Stems and knocks must stay off the four UV-C lamps on top of a robot, and this frame holds the guard mesh on one side of them. Heights count from the deck's top, y from the lamps' plane and x from the middle: the mesh is 692 wide and reaches 942 high, with its outer wires' faces at y 70.5; posts at both ends have M4 threads in faces at x ±366.5, at y 26, heights 55, 480 and 895, the top pair for eye bolts of wire stays. Light strips and covers up to 35 mm wide run up the middle of the posts' outer faces. Above 948 a separate panel leans inwards by 30 in 90 mm and is joined on. The place is damp and lit by UV-C; 100 a year.

UV-C breaks down paint in time, so the sheet under it must not rust: stainless 304, 1.5 mm, laser cut, folded and painted.

The window is 660 mm wide and 930 mm high and runs open down to the deck, since a lower rail would only shade the crop. The mesh overlaps the sheet by 16 mm at each side, enough to weld its wires on from behind.

The sides fold back round the posts and give the thin frame its stiffness. They end at y 19, so with a frame on each side of the lamps a gap of 38 mm stays open for the light strips and covers. Three 4.8 mm holes in each side meet the posts' threads.

At 948 mm the sheet bends inwards and runs 20 mm up the slope, as a lap for the upper panel's spot welds. The sides stop 4 mm below that bend, so the two folds do not meet.

CAD program (FreeCAD, mm):

```python
"""Face frame."""

import math

import FreeCAD as App
import Part
from FreeCAD import Vector

THIN = 1
SKIN = 1.5
SHEET = 2
FRAME = 3
BEND_R = {THIN: 1, SKIN: 1.5, SHEET: 2, FRAME: 4}  # inside bend radius for each thickness
CLEAR = {3: 3.4, 4: 4.8, 5: 5.8, 6: 7, 8: 9}  # clearance holes, ISO 273; coarse from M4 to M6, for folded and welded work
STAY_TOP_Z = 895
TOWER_X, TOWER_Y, TOWER_TOP_Y, TOWER_CREASE, TOWER_H = 368, 72, 42, 948, 1038
WINDOW_X = 330
WINDOW_H = 930
RETURN_Y = 19
RETURN_RELIEF = 4
FASCIA_LAP = 20  # the sloping top is a sheet of its own, lapped over the frame
FACE_SCREW_Y, FACE_SCREW_Z = 26, (55, 480)
AHEAD = Vector(1, 0, 0)
SIGNS = (1, -1)


def holes(places, d, reach=8):
    """Holes along x that run this far to both sides of each place."""
    return [Part.makeCylinder(d / 2, 2 * reach, p - AHEAD * reach, AHEAD) for p in places]


def inset(points, t):
    """The line that runs t to the left of a line."""
    left = [Vector(a.y - b.y, b.x - a.x, 0).normalize() for a, b in zip(points, points[1:])]
    return [p + (a + b) * (t / (1 + a.dot(b))) for p, a, b in zip(points, left[:1] + left, left + left[-1:])]


def bent(points, t):
    """Section of a folded sheet: the points run along the outer face, and the metal lies to their left."""
    back = inset(points, t)
    edges = []
    ends = []
    for line, radius in ((points, BEND_R[t] + t), (back[::-1], BEND_R[t])):
        ends.append(line[0])
        for a, b, c in zip(line, line[1:], line[2:]):
            u, v = (a - b).normalize(), (c - b).normalize()
            half_angle = u.getAngle(v) / 2
            setback = radius / math.tan(half_angle)
            start, end = b + u * setback, b + v * setback
            middle = b + (u + v).normalize() * (radius / math.sin(half_angle) - radius)
            edges.append(Part.makeLine(ends[-1], start))
            edges.append(Part.Arc(start, middle, end).toShape())
            ends.append(end)
        edges.append(Part.makeLine(ends[-1], line[-1]))
        ends.append(line[-1])
        if line is points:
            edges.append(Part.makeLine(points[-1], back[-1]))
    edges.append(Part.makeLine(back[0], points[0]))
    return Part.Face(Part.Wire(edges))


def fold(place, points, t, length):
    """A folded sheet that runs this far from the place of its section."""
    sheet = bent([Vector(u, v, 0) for u, v in points], t).extrude(Vector(0, 0, length))
    sheet.Placement = place
    return sheet


def mirrored(points):
    """Half an outline, and its other half across the second axis."""
    return [*points, *[(-u, v) for u, v in points[::-1]]]


FACE_SCREWS = [Vector(s * TOWER_X, FACE_SCREW_Y, z) for z in FACE_SCREW_Z for s in SIGNS]
POST_EYES = [Vector(s * TOWER_X, FACE_SCREW_Y, STAY_TOP_Z) for s in SIGNS]

slope = Vector(TOWER_TOP_Y - TOWER_Y, TOWER_H - TOWER_CREASE, 0).normalize()
lap = (TOWER_Y + FASCIA_LAP * slope.x, TOWER_CREASE + FASCIA_LAP * slope.y)
high = TOWER_CREASE - RETURN_RELIEF
half = TOWER_X - 2 * SKIN - 1

# section in the YZ plane, extruded along x
across = App.Placement(Vector(-half, 0, 0), App.Rotation(Vector(1, 1, 1), 120))
front = fold(across, [(TOWER_Y, 0), (TOWER_Y, TOWER_CREASE), lap], SKIN, 2 * half)
returns = fold(App.Placement(), mirrored([(TOWER_X, RETURN_Y), (TOWER_X, TOWER_Y)]), SKIN, high)
frame = front.fuse(returns).removeSplitter()

window = Part.makeBox(2 * WINDOW_X, 10, 2 * WINDOW_H, Vector(-WINDOW_X, TOWER_Y - 5, -WINDOW_H))
frame = frame.cut([window] + holes(FACE_SCREWS + POST_EYES, CLEAR[4]))

result = frame.removeSplitter()
Part.show(result)
```
